- Carries a rover's emergency stop button up beside its battery box, with the button's 4 mm lead inside.
- Datum: centre of the post's lower end, which stands in a 20.1 mm seat, 28 mm deep. An M6 screw enters from behind, 14 mm up, to keep the post from turning.
- Button housing: M20 x 1.5 female entry, facing down, its mouth 415 mm up and 160 mm forward. It takes 12 mm of thread. A 4 mm lock nut is jammed under it.
- The box's side is 32 mm inboard of the axis.
- Tyres of 370 mm diameter overlap the post's plane. Their centres are 285 mm ahead and 245 mm behind, 3 mm up.
- Load: 250 N straight down on the button.
- Outdoors at -25 °C; ten a year.

A straight, upright post would have to start in the front tyre, so this one rises between the wheels and then leans forward over the tyre. Two equal 45-degree bends in one plane give the 160 mm offset. Their radius is 100 mm, five times the tube's diameter.

The blow bends the lower leg with 250 x 0.16 = 40 N m. A 6061-T6 tube, 20 mm outside and 14 mm inside, has a section modulus of 597 mm³, so the stress is 67 MPa. The bore lets the lead round both bends.

The top 60 mm is straight. It carries 19 mm of M20 x 1.5 thread: 12 for the housing, 4 for the nut and 3 spare. The thread thins the wall, but it lies in line with the blow, where there is hardly any bending. A 6.1 mm hole in the rear wall, 14 mm up, takes the foot's screw.

CAD program (CadQuery, mm):

```python
"""Stop post."""

import math
import cadquery as cq

TYRE_D = 370
AXLE_Z = TYRE_D / 2
STOP_PROUD = 15  # its head stands above the box's lid, so that a flat hand from either side drives it through its 5 mm stroke
STOP_H = 80
STOP_THREAD = 12
STOP_CRANK, STOP_ANGLE, STOP_BEND_R, STOP_NECK = 160, 45, 100, 60  # the post is cranked forward, over the front tyre
STOP_FOOT_H = 50
STOP_POST_D = 20
STOP_POST_BORE = 14
STOP_SEAT_DEPTH = 28
STOP_SCREW_Z = 11
STOP_POST_Z = AXLE_Z + STOP_FOOT_H / 2 - STOP_SEAT_DEPTH
STOP_PEG_HOLE, STOP_PEG_Z = 6.1, AXLE_Z + STOP_SCREW_Z - STOP_POST_Z  # the foot's screw enters the post's wall, and keeps the crank from turning
TOP_Z = 662
STOP_Z = TOP_Z + STOP_PROUD - STOP_H
STOP_POST_H = STOP_Z + STOP_THREAD - STOP_POST_Z
STOP_SETBACK = STOP_BEND_R * math.tan(math.radians(STOP_ANGLE / 2))
STOP_LEG = STOP_POST_H - STOP_NECK - 2 * STOP_SETBACK - STOP_CRANK / math.tan(math.radians(STOP_ANGLE))

# each bend's run along X and Z
bend_x = STOP_SETBACK * math.sin(math.radians(STOP_ANGLE))
bend_z = STOP_SETBACK * (1 + math.cos(math.radians(STOP_ANGLE)))

centre_line = (
    cq.Workplane("XZ")
    .moveTo(0, 0)
    .lineTo(0, STOP_LEG)
    .tangentArcPoint((bend_x, STOP_LEG + bend_z), relative=False)
    .lineTo(STOP_CRANK - bend_x, STOP_POST_H - STOP_NECK - bend_z)
    .tangentArcPoint((STOP_CRANK, STOP_POST_H - STOP_NECK), relative=False)
    .lineTo(STOP_CRANK, STOP_POST_H)
)

post = (
    cq.Workplane("XY")
    .circle(STOP_POST_D / 2)  # M20 x 1.5 conduit thread at the top
    .circle(STOP_POST_BORE / 2)
    .sweep(centre_line)
    .faces("<Z or >Z")
    .edges(cq.selectors.RadiusNthSelector(-1))
    .chamfer(0.5)
)

peg_hole = (
    cq.Workplane("YZ", origin=(0, 0, STOP_PEG_Z))
    .circle(STOP_PEG_HOLE / 2)
    .extrude(-STOP_POST_D)
)

result = post.cut(peg_hole)
```
